- Turns a knee drive's torque into the pull of a link, in a walking robot's leg. It swings through 130°.
- Datum: the drive's output face, z = 0, and its axis.
- Drive: pilot 52 mm, 3 mm high; eight M5 threads on a 76 mm circle; a 6 mm key pin on that circle, opposite the link and standing 4 mm out.
- Link: pivot 42 mm from the axis; eye 9 mm thick, starting at z = 7.5, with an 8 mm long plain bush of 16 mm bore. It sweeps over the crank's face.
- An M6 screw with a 20 mm head keeps the link on.
- Peak torque 250 N m; the link's force reaches 14 kN at both ends of travel.
- 200 a year.

Only 7.5 mm lies between the drive and the link. A separate pin pressed into so thin a plate would have about 7 mm of grip against 14 kN acting beside it, so plate and journal are one piece of 42CrMo4.

The force acts about 4.5 mm from the journal's root: 63 N m on a 16 mm journal with an M6 thread inside, or roughly 160 MPa. The bush sees 14,000/(16 × 8) = 109 MPa, which calls for a hard, smooth surface. The journal is therefore hardened by induction, short of its root, and ground to 15.97 mm. At 9.2 mm long it leaves the link 0.2 mm of float.

The plate is 7 mm thick. Its button-head screws sit in 3 mm recesses, so the link sweeps over them freely. The journal lies midway between two screws, where its 19 mm collar clears their recesses.

The crank is milled from plate and blackened.

The part in OpenSCAD (millimetres):

```openscad
// Knee crank.  stock: what is left on the journal's diameter for grinding.

$fn = 192;
eps = 0.01;

PITCH = 1;         // M6
CLEAR = 5.5;       // M5
BUTTON = 9.5;      // ISO 7380: head of M5
DOWEL_SLIP = 0.05;

BOLTS = 8;
pilot = 52;
out_circle = 76;
out_m = 5;
boss_m = 5;
dowel = boss_m + 1;
key = out_circle / 2;  // a pin on the bolt circle clocks the crank, so that its zero survives a repair
key_hole = dowel + DOWEL_SLIP;

KNEE_LEVER = 42;
KNEE_PIN = 16;
LINK_THICK = 9;
JOURNAL = KNEE_PIN - 0.03;
JOURNAL_LONG = LINK_THICK + 0.2;
CRANK_THICK = 7;
CRANK_SEAT = 4;
stock = 0;

pin = [KNEE_LEVER, 0];
top = CRANK_THICK + 0.5 + JOURNAL_LONG;

// A bolt circle; its first hole lies half a step off the x axis.
module circle_of(diameter, count) {
    for (k = [0 : count - 1])
        rotate(180 / count + 360 * k / count)
            translate([diameter / 2, 0, 0])
                children();
}

// A blind thread down from the face, drilled three pitches deeper.
module tapped(m, face, depth) {
    translate([0, 0, face - depth])
        cylinder(d = m, h = depth + eps);
    translate([0, 0, face - depth - 3 * PITCH])
        cylinder(d = m - PITCH, h = depth + 3 * PITCH + eps);
}

module crank() {
    difference() {
        union() {
            linear_extrude(CRANK_THICK)
                hull() {
                    circle(r = out_circle / 2 + 7);
                    translate(pin) circle(r = KNEE_PIN / 2 + 4);
                }
            translate(pin) {
                cylinder(r = KNEE_PIN / 2 + 1.5, h = CRANK_THICK + 0.5);
                cylinder(d = JOURNAL + stock, h = top);
            }
        }

        translate([0, 0, -eps])
            cylinder(d = pilot, h = CRANK_THICK + 2 * eps);

        circle_of(out_circle, BOLTS) {
            translate([0, 0, -eps])
                cylinder(d = CLEAR, h = CRANK_THICK + 2 * eps);
            translate([0, 0, CRANK_SEAT])
                cylinder(d = BUTTON + 0.5, h = CRANK_THICK - CRANK_SEAT + eps);
        }

        translate([-key, 0, -eps])
            cylinder(d = key_hole, h = CRANK_THICK + 2 * eps);

        translate(pin)
            tapped(6, top, 10);
    }
}

crank();
```
